Twelve coils in a servo motor's stator must be joined into three phases at their rear ends. This part carries the joints and is then buried in moulded resin. Positions are from the motor's axis, with a tooth at 0° and every 30°, anticlockwise as seen from the rear.
- Coil formers: each has a peg 2 mm wide and 1.2 mm high, from radius 15.7 to 16.6 mm on its tooth's centre line; the pegs must locate the part
- Coil ends: two a tooth, 0.63 mm wire standing up at radial 17 and 24.6 mm, 3.2 mm to the clockwise side of the centre line; they are too springy to thread through holes
- Three 1 mm terminal posts at radius 22.5 mm, at −21°, −7° and 7°
- 2.7 A steadily, 8.3 A for 3 s, at up to 136 °C
- Room: 29 to 52 mm in diameter, 2 mm thick
- 20,000 a year

Hand-joined wires would mean 24 loose ends to sort, so a ring of high-temperature FR4 carries the joints. It is 1.2 mm thick with its copper, level with the pegs' tops, and runs from 31.4 to 50.6 mm in diameter.

Twelve notches in the bore, 2.1 mm wide, fit the pegs with 0.05 mm a side. Since the pegs point in all directions, their flanks both centre and clock the ring; 0.4 mm of radial room keeps the notches' ends from fighting them.

The coil ends don't go through closed holes. Each has a notch 1 mm wide, open to the bore or to the rim, so the ring is lowered with the ends splayed and each wire is then laid in sideways and soldered. Three 1.2 mm holes take the posts.

A bare ring would join nothing, so its rear face carries copper: a land for each of the 24 coil ends and three posts, and tracks that put four coils in series a phase and join the phases at a star point. The rotor has four pole pairs, so every third tooth belongs to one phase, and the current enters each coil at its outer end and leaves at its inner one. Each track winds from an inner land out to the outer land three teeth on. Since all wind the same way, none cross, and one face is enough.

At most three tracks run abreast. At 1.5 mm wide, with 0.5 mm between them, they would take 5.5 mm of the 6.6 mm between the inner and outer notches; but on each tooth's centre line two tracks must pass between lands whose centres are only 5.3 mm apart. So they are 1.2 mm wide, with at least 0.4 mm between neighbours, in 105 µm copper, and 2.7 A warms them by about 8 K. In 3 s at 8.3 A a metre of track gives off about 42 J, which warms the 1.8 mm strip of board under it by about 10 K.

The model, in CadQuery:

```python
"""Connection board."""

import math
import cadquery as cq

TEETH = 12
SLOT_IN = 15.7
BOBBIN_WALL = 0.8
CHEEK_ROOT = BOBBIN_WALL + 0.1
PEG_W = 2
PEG_PLAY = 0.1
TAILS, TAIL_SIDE, TAIL_NOTCH = ((17, 18.3), (24.6, 23.6)), -3.2, 1  # each end of a coil: where it rises along the tooth, and its land
LINK_BOARD_ID, LINK_BOARD_OD, LINK_BOARD_T = 2 * SLOT_IN, 50.6, 1.2
POST_R = 22.5
POST_ANGLES = (-21, -7, 7)
POST_HOLE = 1.2
COPPER_T, TRACK_W, LAND_W, POST_LAND_D = 0.105, 1.2, 1.3, 2  # on the rear face, within the board's thickness


def polar(r, angle):
    return r * math.cos(math.radians(angle)), r * math.sin(math.radians(angle))


def around(body, k):
    """The body turned from the first tooth to tooth k."""
    return body.rotate((0, 0, 0), (0, 0, 1), k * 360 / TEETH)


def link_board_blank():
    """The bobbins' pegs centre and clock the board; the coils' ends are laid sideways into open notches."""
    (inner, _), (outer, _) = TAILS
    reach = 2 * TAIL_NOTCH
    thickness = LINK_BOARD_T - COPPER_T
    blank = cq.Workplane("XY").circle(LINK_BOARD_OD / 2).circle(LINK_BOARD_ID / 2).extrude(thickness)
    peg = (
        cq.Workplane("XY")
        .box(2 * (CHEEK_ROOT + 0.4), PEG_W + PEG_PLAY, thickness, centered=(True, True, False))
        .edges("|Z")
        .fillet(TAIL_NOTCH / 2)
        .translate((SLOT_IN, 0, 0))
    )
    notches = (
        cq.Workplane("XY")
        .pushPoints([(inner - reach, TAIL_SIDE), (outer + reach, TAIL_SIDE)])
        .slot2D(2 * reach + TAIL_NOTCH, TAIL_NOTCH)
        .extrude(thickness)
    )
    for k in range(TEETH):
        blank = blank.cut(around(peg, k)).cut(around(notches, k))
    return blank


def track(*stops):
    """A track that winds anticlockwise through stops, each a radius and an angle."""
    strip = cq.Workplane("XY")
    for (r0, a0), (r1, a1) in zip(stops, stops[1:]):
        count = math.ceil((a1 - a0) / 7.5)
        middle = [(r0 + (r1 - r0) * k / count, a0 + (a1 - a0) * k / count) for k in range(count + 1)]
        points = [polar(r + TRACK_W / 2, a) for r, a in middle] + [polar(r - TRACK_W / 2, a) for r, a in reversed(middle)]
        strip = strip.union(cq.Workplane("XY").polyline(points).close().extrude(COPPER_T))
    return strip


def link_board_copper():
    """Each phase runs from its post through every third coil to the star point, in at each coil's outer end and out at its inner."""
    (_, inner), (_, outer) = TAILS
    pitch = 360 / TEETH
    bow = inner + (outer - inner) / 6  # takes the star point's track round the inner notches
    copper = cq.Workplane("XY").pushPoints([polar(POST_R, a) for a in POST_ANGLES]).circle(POST_LAND_D / 2).extrude(COPPER_T)
    for rise, land in TAILS:  # a land lies under the last half of each folded end
        dx, dy = (land - rise) / 4, -TAIL_SIDE / 4
        pad = (
            cq.Workplane("XY")
            .center(land - dx, -dy)
            .slot2D(2 * math.hypot(dx, dy) + LAND_W, LAND_W, math.degrees(math.atan2(dy, dx)))
            .extrude(COPPER_T)
        )
        for k in range(TEETH):
            copper = copper.union(around(pad, k))
    for post, tooth in zip(POST_ANGLES, (-pitch, 0, pitch)):
        copper = copper.union(track(*sorted([(POST_R, post), (outer, tooth)], key=lambda stop: stop[1])))
    for k in range(-1, 8):  # from coil to coil
        copper = copper.union(track((inner, k * pitch), (outer, (k + 3) * pitch)))
    return copper.union(track(*[(bow if k % 2 else inner, (8 + k / 2) * pitch) for k in range(5)]))  # the star point, on teeth 8 to 10


post_holes = (
    cq.Workplane("XY")
    .pushPoints([polar(POST_R, a) for a in POST_ANGLES])
    .circle(POST_HOLE / 2)
    .extrude(LINK_BOARD_T)
)

result = (
    link_board_blank()
    .union(link_board_copper().translate((0, 0, LINK_BOARD_T - COPPER_T)))
    .cut(post_holes)
)
```
